Carries a rover's wheel gearmotor and wheel bearings on the leg. Distances run outward from the leg's outer face.

- Leg: 55.2 mm bore, four 4.5 mm holes on a 65 mm circle.
- Gearhead: 52 mm across and 66 mm long, with a 48 mm motor behind it that passes through the leg; the gearhead's face is at 69.6 mm, with a 25.95 mm pilot and four M5 threads on a 40 mm circle.
- Bearing housing: starts at 72.6 mm, with a 52 mm locating bore and a 70 mm flange with four 4.5 mm holes on a 61 mm circle. Its axle is keyed on the motor's shaft, so both must share one axis.
- Load: 490 N on the wheel, 88 mm from the leg's face; 20 N m of drive torque.
- Six a year; every gram counts.

Motor and bearings must line up, so one turned piece of 6061 locates both. The gearhead's pilot bore and the 51.96 mm register for the bearing housing are at the same end and can be cut in one chucking.

At the leg, a 55 mm spigot enters the bore by 3 mm, and a 76 mm flange, 7 mm thick, has four M4 threads. At the far end a 5 mm wall takes the gearhead's countersunk M5 screws, whose heads stay clear of the housing. Four blind M4 threads hold the housing.

Between the flanges the outside drops to 57 mm, which leaves a wall of 2.3 mm round the 52.4 mm bore. The load bends it with 490 × 0.088 = 43 N m, or about 8 MPa. Left at 70 mm, each sleeve would weigh nearly 190 g more.

CAD program (CadQuery, mm):

```python
"""Motor sleeve."""

from math import radians, tan
import cadquery as cq

T8 = 7.94
PITCH = {4: 0.7}
CLEARANCE = {5: 5.5}
EDGE = 0.5  # the lead-in chamfer
leg_y = 234.5
leg_face_y = leg_y + T8
wheel_motor_y = 312
gearhead_d = 52
gearhead_circle = 40
sleeve_flange_d, sleeve_circle, sleeve_spigot_d, sleeve_end_d, sleeve_wall = 76, 65, 55, 70, 5
housing_circle = 61


def blind_hole(d, depth):
    """A blind threaded hole, down from the origin: the thread at its major diameter, drilled three pitches on."""
    core, deep = (d - PITCH[d]) / 2, depth + 3 * PITCH[d]
    return (
        cq.Workplane("XZ")
        .polyline([(0, 0), (d / 2, 0), (d / 2, -depth), (core, -depth), (core, -deep), (0, -deep - core / tan(radians(59)))])
        .close()
        .revolve(360, (0, 0), (0, 1))
        .val()
    )


sleeve_floor, sleeve_end = wheel_motor_y - leg_face_y, wheel_motor_y + sleeve_wall - leg_face_y
sleeve_waist, register_d, register_h, gearhead_pilot_d = (7, sleeve_end - 14, 57), 52, 2, 26
housing_face = sleeve_end - register_h

# The half section (r, z)
sleeve_profile = [
    (gearhead_d / 2 + 0.2, -3),
    (sleeve_spigot_d / 2 - EDGE, -3),
    (sleeve_spigot_d / 2, -3 + EDGE),
    (sleeve_spigot_d / 2, 0),
    (sleeve_flange_d / 2 - EDGE, 0),
    (sleeve_flange_d / 2, EDGE),
    (sleeve_flange_d / 2, sleeve_waist[0]),
    (sleeve_waist[2] / 2, sleeve_waist[0]),
    (sleeve_waist[2] / 2, sleeve_waist[1]),
    (sleeve_end_d / 2, sleeve_waist[1]),
    (sleeve_end_d / 2, housing_face - EDGE),
    (sleeve_end_d / 2 - EDGE, housing_face),
    (register_d / 2 - 0.02, housing_face),
    (register_d / 2 - 0.02, sleeve_end),
    (gearhead_pilot_d / 2, sleeve_end),
    (gearhead_pilot_d / 2, sleeve_floor + EDGE),
    (gearhead_pilot_d / 2 + EDGE, sleeve_floor),
    (gearhead_d / 2 + 0.2, sleeve_floor),
]

sleeve = cq.Workplane("XZ").polyline(sleeve_profile).close().revolve(360, (0, 0), (0, 1))

# Leg screws: M4 threads through the flange
leg_holes = cq.Workplane("XY").polarArray(sleeve_circle / 2, 45, 360, 4).circle(4 / 2).extrude(sleeve_waist[0])
sleeve = sleeve.cut(leg_holes)

# Motor screws: M5, ISO 10642 countersinks
sleeve = (
    sleeve.copyWorkplane(cq.Workplane("XY", origin=(0, 0, sleeve_end)))
    .polarArray(gearhead_circle / 2, 0, 360, 4)
    .cskHole(CLEARANCE[5], 2 * 1.12 * 5, 90, depth=sleeve_wall)
)

# Housing screws: blind M4 threads
housing_hole = blind_hole(4, 8)
housing_holes = (
    cq.Workplane("XY", origin=(0, 0, housing_face))
    .polarArray(housing_circle / 2, 45, 360, 4)
    .eachpoint(lambda loc: housing_hole.moved(loc), useLocalCoordinates=True)
)
sleeve = sleeve.cut(housing_holes)

result = sleeve
```
